Background: the iron of a three-phase servo motor is a 63 mm stack of identical sheets. Design the sheet.

- Rotor: six poles, 29 mm over its band, up to 3,000 rpm. It needs 0.5 mm of air all round.
- Housing: an aluminium bore of 54 ± 0.01 mm, which is heated to take the stack. Warm in service, it loses 0.063 mm of grip.
- Winding: nine coils, each wound in place round its own tooth, 37 turns of wire 0.77 mm over the enamel, on a 0.25 mm liner. The winding needle is 1.4 mm wide and enters from the bore.
- An insulator at each end is located by three 1.5 mm pegs on a 24.8 mm radius, 120° apart, each in line with a tooth.
- 360,000 sheets a year.

Six poles at 3,000 rpm reverse the field at 150 Hz. Sheets of 0.35 mm M270-35A keep the eddy losses low, and 180 of them make the 63 mm stack. At 360,000 a year they are punched in a progressive die, from strip with bonding varnish.

The bore is 30 mm, for 0.5 mm of air. The outside is 54.1 mm, and must stay between 54.08 and 54.16 mm as the die wears, so that interference remains when the housing is warm: at least 54.08 - 54.01 - 0.063 = 0.007 mm.

Nine teeth are 5 mm wide. A tooth's flux parts to both sides behind it, so the yoke needs about half that width and has 2.65 mm. What remains is slot for the wire and for a free lane between neighbouring coils. The slot mouths are 2.2 mm wide: the needle passes with 0.4 mm on each side, while the tooth tips still cover most of the bore.

Three 1.7 mm holes take the pegs. They lie on the middle line of a tooth, where the flux divides and the iron is widest.

The part in FreeCAD (millimetres):

```python
"""Stator lamination."""

import math
import FreeCAD as App
import Part
from FreeCAD import Vector

HOT_SHRINK = 0.1  # of the stator, which must hold in warm aluminium
STATOR_D = 54
SLOTS = 9
SHEET_T = 0.35
STATOR_BORE, TOOTH_W, SHOE_AT, YOKE_R, SLOT_MOUTH = 30, 5, 16.1, 24.4, 2.2
PEGS = 3
PEG_R = 24.8
PEG_HOLE = 1.7


def polar(radius, angle):
    return radius * math.cos(math.radians(angle)), radius * math.sin(math.radians(angle))


def slot_corners():
    """The slot that lies along x, from one lip of its mouth round to the other. The middle three lie on the yoke's arc."""
    c, s = polar(1, 180 / SLOTS)
    flank = TOOTH_W / 2
    lip = (SHOE_AT * s - SLOT_MOUTH / 2) / c
    half = [(u * c + v * s, v * c - u * s) for u, v in ((SHOE_AT, lip), (SHOE_AT, flank), (math.sqrt(YOKE_R**2 - flank**2), flank))]
    return [Vector(x, y, 0) for x, y in [*half, (YOKE_R, 0), *[(x, -y) for x, y in half[::-1]]]]


MOUTH_CORNERS = [Vector(STATOR_BORE / 2 - 1, side * SLOT_MOUTH / 2, 0) for side in (1, -1)]


def toothed_ring(outside, bore, thickness):
    corners = slot_corners()
    wall = [
        *Part.makePolygon(corners[:3]).Edges,
        Part.Arc(*corners[2:5]).toShape(),
        *Part.makePolygon(corners[4:]).Edges,
    ]
    mouth = Part.makePolygon([corners[-1], *MOUTH_CORNERS, corners[0]]).Edges
    slot = Part.Face(Part.Wire(wall + mouth)).extrude(Vector(0, 0, thickness))

    ring = Part.makeCylinder(outside / 2, thickness).cut(Part.makeCylinder(bore / 2, thickness))
    for i in range(SLOTS):
        ring = ring.cut(slot.rotated(Vector(0, 0, 0), Vector(0, 0, 1), (2 * i + 1) * 180 / SLOTS))
    return ring


sheet = toothed_ring(STATOR_D + HOT_SHRINK, STATOR_BORE, SHEET_T)
for i in range(PEGS):
    x, y = polar(PEG_R, i * 360 / PEGS)
    sheet = sheet.cut(Part.makeCylinder(PEG_HOLE / 2, SHEET_T + 2, Vector(x, y, -1)))

result = sheet.removeSplitter()
Part.show(result)
```
